The cargo box of a delivery robot is bolted down at six points. The middle two lie outside the frame's rails, and this part carries one of them.

Sizes are from the robot's centreline and the ground. The rail is a 40 mm square steel tube with its outer face at 130 mm and its top at 567 mm; the deck sheet lies on that top. The box bolt stands upright at 240 mm and screws into a round steel nut, 16 mm in diameter and 43 mm long, whose top must be flush under the deck. A square cap of 38 mm, with its inner face at 295 mm, closes the outer end and holds the side panel's bracket.

Over a bump the bolt point pushes down with 1.1 kN. The bolt's preload must not crush anything. The part lives outdoors; 40 a year.

The load hangs 110 mm outside the rail: 1.1 kN x 110 mm = 121 N m at the root. A square tube of 40 x 40 x 2 has a section modulus of 3,540 mm³, so the stress there is 34 MPa. S235 is ample, and the tube matches the rail's height, so the deck lies flat on both.

I saw it square to 165 mm, from the rail's face to the cap. One 16 mm hole goes through the top and bottom walls, 110 mm from the rail end. The nut passes through both and is welded in, so the bolt clamps on solid steel and the thin walls see no preload. The hole sits at the load and not at the root, where the bending is greatest. Both ends stay plain: one is welded to the rail, the other takes the cap. It is coated with the frame.

CAD program (FreeCAD, mm):

```python
"""Outrigger, drawn about its own middle, which lies 212.5 mm from the robot's centreline and 547 mm above the ground. x points outward from the rail, z up."""

import FreeCAD as App
import Part
from FreeCAD import Vector

TUBE, TUBE_WALL = 40, 2
RAIL_Y = 110
RAIL_OUT = RAIL_Y + TUBE / 2
BEARER_W = 590
BOX_BOLT_Y = 240
DECK_NUT_D = 16
Z = Vector(0, 0, 1)


def rod(d, start, way):
    return Part.makeCylinder(d / 2, way.Length, start, way)


def rounded_bar(length, size, radius):
    bar = Part.makeBox(length, size, size, Vector(-length / 2, -size / 2, -size / 2))
    long_edges = [e for e in bar.Edges if abs(e.CenterOfMass.x) < 0.001]
    return bar.makeFillet(radius, long_edges)


def square_tube(length, size=TUBE, wall=TUBE_WALL):
    outside = rounded_bar(length, size, 1.5 * wall)
    inside = rounded_bar(length, size - 2 * wall, 0.5 * wall)
    return outside.cut(inside)


middle = (BEARER_W / 2 + RAIL_OUT) / 2
outrigger = square_tube(BEARER_W / 2 - RAIL_OUT)
outrigger = outrigger.cut(rod(DECK_NUT_D, Vector(BOX_BOLT_Y - middle, 0, TUBE / 2), Z * -TUBE))

result = outrigger
Part.show(result)
```
